Two small Sun sensors look out sideways from a satellite, one on each side, and each needs a mount that holds it and shades it from light at flat angles. That makes four mounts a year. The sensor is a can 5.6 mm across and 3.5 mm long, with its window in the outer end. Its leads go through a 4 mm hole in the satellite's 2 mm skin, straight behind it. In line from that hole, the skin has 2.7 mm holes at 11 mm and 24 mm. The nearer one lets air out of the body at launch and must stay open; the other is free for an M2.5 screw. A folded solar panel ends 6 mm to one side of the sensor's axis, and the dispenser's wall is 11 mm above the skin. It flies in vacuum and full sunlight.

Stray light decides the height. The boss is 6 mm tall and the can sits 0.5 mm off the skin, so its top lies 2 mm below the rim. With a 5.7 mm bore, and the window 0.3 mm inside the can, light more than about 51 degrees off the axis no longer reaches the middle of the window. The boss is 9.4 mm across and so stays 1.3 mm from the folded panel.

I mill it from 6061 and anodise it black, to keep reflections down in the bore. The foot is a strip 11 mm wide and 1.6 mm thick, enough for an M2.5 countersink 1.4 mm deep. A second hole of the same form lies over the skin's vent and keeps it open. One screw holds the strip, so only its clamping keeps the strip from turning. The can is bonded into the bore.

The model, in CadQuery:

```python
"""Sun hood."""

import cadquery as cq

PLAY = 0.1
HOOD_W = 11
HOOD_T = 1.6
HOOD_ENDS = (-32, 13)
HOOD_BOSS = (9.4, 6)
HOOD_VENT = -11
HOOD_SCREW = -24
DIODE_D = 5.6
FLAT_SINK = {2: 4.4, 2.5: 5.5, 3: 6.3}


def slab(width, length, radius, thickness, z=0, at=(0, 0)):
    """A rounded rectangle, raised from z by its thickness."""
    return (
        cq.Workplane("XY", origin=(*at, z))
        .box(width, length, thickness, centered=(True, True, False))
        .edges("|Z")
        .fillet(radius)
    )


boss = cq.Workplane("XY").circle(HOOD_BOSS[0] / 2).extrude(HOOD_BOSS[1])

hood = (
    slab(HOOD_W, HOOD_ENDS[1] - HOOD_ENDS[0], 1, HOOD_T, 0, (0, sum(HOOD_ENDS) / 2))
    .union(boss)
    .copyWorkplane(cq.Workplane("XY", origin=(0, 0, HOOD_BOSS[1])))
    .hole(DIODE_D + PLAY)
    .copyWorkplane(cq.Workplane("XY", origin=(0, 0, HOOD_T)))
    .pushPoints([(0, HOOD_VENT), (0, HOOD_SCREW)])
    .cskHole(2.5 + 0.2, FLAT_SINK[2.5], 90)
)

result = hood
```
